Keep hose water out of a drone's navigation light, where its clear lens meets the metal socket.

- Datum: the flat floor of the socket, on the lens's axis.
- The socket is 30.8 mm across up to a ledge 1.4 mm above the floor. The lens's skirt stops on that ledge; its end face runs from 28.8 to 31.9 mm across.
- On the underside, a slot 4 mm wide goes through the socket's wall, from 0.4 mm above the floor to the mouth. It lets water drain, and takes the blade that lifts the lens out.
- A round light board and its pad, 27.4 mm across, stand on the floor inside.
- The lens is held by two light snaps, so the seal may push back only gently.
- The lens is taken out and refitted now and then.
- -30 to 50 °C, sunlight, jets of water. 3,000 a year.

A solid rubber ring would push hard against two light snaps, so I use closed-cell foam, which yields easily and doesn't soak up water. The ledge sets the gap at 1.4 mm. A 2 mm sheet is squeezed by 0.6 mm, or 30%, however hard the lens is pushed in.

The ring is 30.6 mm outside and 27.6 mm inside. That leaves 0.1 mm a side to the socket and to the board's pad, so it drops in and centres itself. The lens's skirt presses on it from 28.8 mm outward, a band about 0.9 mm wide. It seals between skirt and floor, not on the socket's wall, because the slot lets water in as far as the ring's outer edge. A plain flat ring is cut from sheet on a steel-rule die, which costs far less than a mould.

The part in CadQuery (millimetres):

```python
"""Light seal. Closed-cell foam under the lens's skirt, within the ledge that sets its squeeze; drawn unsqueezed."""

import cadquery as cq

SEAL_D = 30.6
SEAL_BORE = 27.6
SEAL_T = 2


result = cq.Workplane("XY").circle(SEAL_D / 2).circle(SEAL_BORE / 2).extrude(SEAL_T)
```
